Design the lining that guards a blasting cabinet's door from the jet and leads the water back inside. We build 50 a year.

Heights count from the top of the doorway's lower rim, depths from the door pan's inner face. Two 5 mm hooks, 486 apart, carry it at height 776, its back at depth 24. Two strips, 660 x 34, stiffen its top edge; each has seven 4.1 mm holes at 107 pitch, 27 below that edge, and two upright slots, 6 x 20, for the hooks, their middles 16 below it.

Below, a steel shelf, 680 wide, supports it and is bonded to its back, falling inward at 35 degrees from height 68, depth 24, to depth 96.

The doorway is 820 wide. Its rim starts at depth 14, and the wall's inner face is at 46. The hinge axis lies 450 from the middle, 16 outside the datum face.

Rails 10 wide, 275 from the middle, top at -22, pass through notches between 220 and 292. Screen these from inside. The floor is at -44.

Rubber takes the beads and can brush over the rails, so the liner is 3 mm rubber sheet. It is laid over a form uncured and vulcanised there, so that the lower end keeps its shape; cured sheet would spring back.

It follows the shelf inward to depth 104, then hangs as a 48 mm skirt, ending 8 mm above the floor. This screens the notches. Two cut-outs, 18 mm wide, leave 4 mm round each rail.

The closing door folds the skirt back toward the wall, 58 mm away. At 48 mm long it still ends 10 mm inside, and drops free. A skirt over 58 mm could stay lying on the rim.

The width is 796 mm. The far lower corner swings on a radius of √(848² + 123²) = 857 mm, and the rim stands at 860.5, so there is little to spare.

Two upright slots, 6 x 20, hang it on the hooks, and seven holes match the strips. The skirt is cut back 50 mm on the hinge side.

CAD program (OpenSCAD, mm):

```openscad
// Door liner. Its curl passes over rails and rim, and leads the water back. Its skirt screens the rail notches from inside.
//
// The skirt brushes over rails and rim as the door swings; laid right back it still ends inside the wall, and so drops free. The origin is the middle of the top edge, at height 782 and depth 24 of the brief; y points up, z into the cabinet, and the hinges lie toward -x. The heights among the constants count from the works' floor, 972 below the rim's top.

$fn = 96;
eps = 0.01;
BEND_STEPS = 32;

RUBBER = 3;
SILL_TOP = 925;
OPENING_LOW = 972;
LINER_W = 796;
LINER_TOP = 1754;
LINER_LOW = 936;
// the liner curls in over the sill, evenly along its width
CURL_REACH = 80;
CURL_SLOPE = 35;
CURL_R = 60;
// from here it hangs down again; it is cut back at the hinges' side
SKIRT_Z = OPENING_LOW + 12;
SKIRT_R = 10;
SKIRT_RELIEF = 50;
SKIRT_PLAY = 4;
CURL_FALL = tan(CURL_SLOPE);
CURL_Z = SKIRT_Z + CURL_REACH * CURL_FALL;
LINER_RIVETS = 7;
LINER_PITCH = 107;
LINER_RIVET_DOWN = 27;
HOOKS = 486;
HOOK_SLOT = [20, 6];
HOOK_SLOT_DOWN = 16;
TRACK = 275;  // half the gauge
RAIL_W = 10;
RAIL_H = 25;
RAIL_TOP = SILL_TOP + RAIL_H;

low = LINER_LOW - LINER_TOP;
shoulder = SKIRT_Z - LINER_TOP;
knee = CURL_Z - LINER_TOP;
ramp_l = norm([CURL_REACH, knee - shoulder]) - CURL_R * CURL_FALL;

// The arc of a bend at a depth in the sheet. The sheet lies to the left of its sharp corner; its way turns from one angle to another.
function bend(corner, from, to, inside, depth) =
    let (
        reach = to > from ? inside + RUBBER : -inside,
        middle = (from + to) / 2 + 90,
        centre = corner + reach / cos((to - from) / 2) * [cos(middle), sin(middle)]
    )
    [for (k = [0 : BEND_STEPS])
        let (a = from + 90 + (to - from) * k / BEND_STEPS)
        centre + (depth - reach) * [cos(a), sin(a)]];

// One face of the liner's section, from the skirt's low edge to the top.
function liner_face(depth) = concat(
    [[low, CURL_REACH + depth]],
    bend([shoulder, CURL_REACH], 0, CURL_SLOPE - 90, SKIRT_R, depth),
    bend([knee, 0], CURL_SLOPE - 90, 0, CURL_R, depth),
    [[0, depth]]
);

function reversed(points) = [for (k = [len(points) - 1 : -1 : 0]) points[k]];

module sheet() {
    rotate([90, 0, 90])
        linear_extrude(LINER_W, center = true)
            polygon(concat(liner_face(0), reversed(liner_face(RUBBER))));
}

module skirt_relief() {
    translate([-LINER_W / 2, shoulder, CURL_REACH])
        rotate([CURL_SLOPE - 90, 0, 0])
            linear_extrude(2 * CURL_REACH, center = true)
                polygon([
                    [-eps, ramp_l],
                    [0, ramp_l],
                    [SKIRT_RELIEF, SKIRT_R],
                    [SKIRT_RELIEF, -CURL_REACH],
                    [-eps, -CURL_REACH]
                ]);
}

// For the rivets and the hooks, from the middle of the top edge.
module liner_holes() {
    for (k = [0 : LINER_RIVETS - 1])
        translate([(k - (LINER_RIVETS - 1) / 2) * LINER_PITCH, -LINER_RIVET_DOWN])
            circle(2.05);
    for (x = [-HOOKS / 2, HOOKS / 2])
        translate([x, -HOOK_SLOT_DOWN])
            hull()
                for (side = [-1, 1])
                    translate([0, side * (HOOK_SLOT[0] - HOOK_SLOT[1]) / 2])
                        circle(d = HOOK_SLOT[1]);
}

module rail_notches() {
    for (x = [-TRACK, TRACK])
        translate([x, low])
            offset(r = SKIRT_PLAY)
                square([RAIL_W, 2 * (RAIL_TOP - LINER_LOW)], center = true);
}

difference() {
    sheet();
    skirt_relief();
    translate([0, 0, -eps])
        linear_extrude(RUBBER + 2 * eps)
            liner_holes();
    translate([0, 0, CURL_REACH - eps])
        linear_extrude(RUBBER + 2 * eps)
            rail_notches();
}
```
